Design the rear leg of a 5.5 g toy insect that a small motor shakes across dry tables; 600,000 are needed a year. Taking the hip, where the leg's upright root meets its thigh, as datum, the root is pressed up into a 0.75 mm hole whose three ribs stand on a 0.55 mm circle from 1.2 to 5.1 mm above the hip, and the thigh leaves through a notch 0.66 mm wide, over an inside corner rounded to 0.9 mm. The leg must touch the table 19.4 mm out and 15 mm below the hip, where the floor falls 6° outward, carry 0.014 N at rest, and spring back after 0.5 N on its foot from any side.

The ribs and the notch call for a round section of about 0.6 mm, and springing back calls for a hard metal. I take 0.6 mm stainless 301 spring wire, bent in one plane on a wire former and then tumbled.

The toe ends up 26 mm from the hip, so 0.5 N gives 13 N mm. Over a section modulus of 0.0212 mm³ that is about 620 MPa, or about 760 MPa inside a bend, under a yield of about 1,500 MPa. From about 1 N sideways the leg stays bent.

The root is 4.8 mm long and ends 0.3 mm short of the hole's top. A nearly level 14 mm thigh and a 15.2 mm shin at 72° bring the heel to its place. The 3 mm foot slopes only 2°, less than the floor, so the toy rests on the rounded heel and not on a cut end.

All bends have a 1.2 mm centreline radius, 0.9 mm inside, which suits both the socket's corner and spring wire. Both ends are chamfered by 0.1 mm.

The part in build123d (millimetres):

```python
"""Long leg."""

from math import cos, radians, sin
from build123d import *

WIRE_D = 0.6
BEND_R = 1.2
ROOT_L, WIRE_CHAMFER = 4.8, 0.1  # the root ends just short of its hole's top
LONG_LEG = ((14, 1), (15.2, 72), (3, 2))


def polar(length, angle):
    return Vector(length * cos(radians(angle)), length * sin(radians(angle)))


def leg_corners(shape):
    """Root, hip, knee, ankle and toe, in the leg's plane."""
    corners = [Vector(0, ROOT_L), Vector(0, 0)]
    for length, slope in shape:
        corners.append(corners[-1] + polar(length, -slope))
    return corners


shape = LONG_LEG

with BuildPart() as leg:
    with BuildLine():
        FilletPolyline(*[(corner.X, 0, corner.Y) for corner in leg_corners(shape)], radius=BEND_R)
    with BuildSketch(Plane.XY.offset(ROOT_L)):
        Circle(WIRE_D / 2)
    sweep()
    chamfer([end.edge() for end in leg.faces().filter_by(GeomType.PLANE)], WIRE_CHAMFER)

result = leg.part
```
